- Three of these hang a gas deflector under the hot dome of a furnace lid and set its height.
- Datum: the deflector's upper face, height 0.
- Deflector: 3 mm sheet, 17 kg in all, with a 14 mm hole for each stud.
- Dome: 4.76 mm stainless 316 sheet. Its upper face is at 100 mm on the stud's axis and falls outward at 10°. The stud is held there for good, gas-tight.
- The deflector comes off downward, with hand tools, whenever the fan's impeller above it is serviced.
- The load in the furnace may stand up to 55 mm below the datum.
- Ammonia gas at up to 650 °C; a fan turns close by at 1420 rpm.
- 75 a year.

The stud has two different ends: one welded for good, one that must come undone after months at 650 °C. I turn it from 20 mm bright bar in 316, like the dome it is welded to.

The lower end is stepped down to M12. The step gives the deflector a shoulder to be drawn up to, 3 mm wide round its 14 mm hole, so the height needs no setting. Strength is ample: 57 N on the 9.6 mm neck is 0.8 MPa.

The thread is 24 mm long. Sheet, nut and thin lock nut take 3 + 10.8 + 6 = 19.8 mm, and the end stays 31 mm clear of the load. The lock nut is there because of the fan. The 3 mm thread relief lies within the sheet's thickness, so the nut runs on full thread.

A bare thread would not meet the need to come undone. Stainless nuts gall on 316 and bind fast in months at 650 °C, and a seized one can twist off the stud, which is welded in. So I have thread and nuts coated with a copper-free nickel anti-seize paste, rated for 1000 °C or more, before the first fitting and again at each service. A comment at the thread's size in the model calls for it.

Above the shoulder the stud is 103 mm long. It stands about 1 mm proud of the sloping dome on the high side and 5 mm on the low side, which leaves an edge to weld all round.

The model, in FreeCAD:

```python
"""Deflector stud. z = 0 is the shoulder that the deflector is drawn up to."""

import math
import FreeCAD as App
import Part
from FreeCAD import Vector

T5 = 4.76
G14 = 13.157
G38 = 16.662
G12 = 20.955
PITCH = {6: 1, 10: 1.5, 12: 1.75, 16: 2, 20: 2.5, G14: 1.337, G38: 1.337, G12: 1.814}
DOME_Z = 1650
DOME_R = 1700
DOME_T = T5
DEFLECTOR_Z = 1525
STUD_R = 300
STUD_D = 20
STUD_THREAD = 12  # coated, like its nuts, with copper-free nickel anti-seize paste for 1000 C or more at every fitting
STUD_THREAD_L = 24


def turned(*profile):
    """A piece turned about z from (radius, z) points."""
    points = [Vector(r, 0, z) for r, z in profile]
    face = Part.Face(Part.makePolygon(points + points[:1]))
    return face.revolve(Vector(0, 0, 0), Vector(0, 0, 1), 360)


def male_end(d, tip, length, relief=0, pitch=None):
    """Outline of a male thread from its chamfered tip, with a relief before the shoulder; a negative length runs down."""
    depth, along, end = round(0.7 * (pitch or PITCH[d]), 1), math.copysign(1, length), tip + length
    neck = [(d / 2 - depth, end - along * relief), (d / 2 - depth, end)] if relief else []
    return [(d / 2 - depth, tip), (d / 2, tip + along * depth), (d / 2, end - along * relief), *neck]


def dome_z(r, t=0):
    """Height of the dome's underside, or of the face t above it, at a radius."""
    return DOME_Z - DOME_R + math.sqrt((DOME_R + t) ** 2 - r**2)


top = round(dome_z(STUD_R, DOME_T) - DEFLECTOR_Z)

result = turned((0, -STUD_THREAD_L), *male_end(STUD_THREAD, -STUD_THREAD_L, STUD_THREAD_L, 3), (STUD_D / 2, 0), (STUD_D / 2, top), (0, top))
Part.show(result)
```
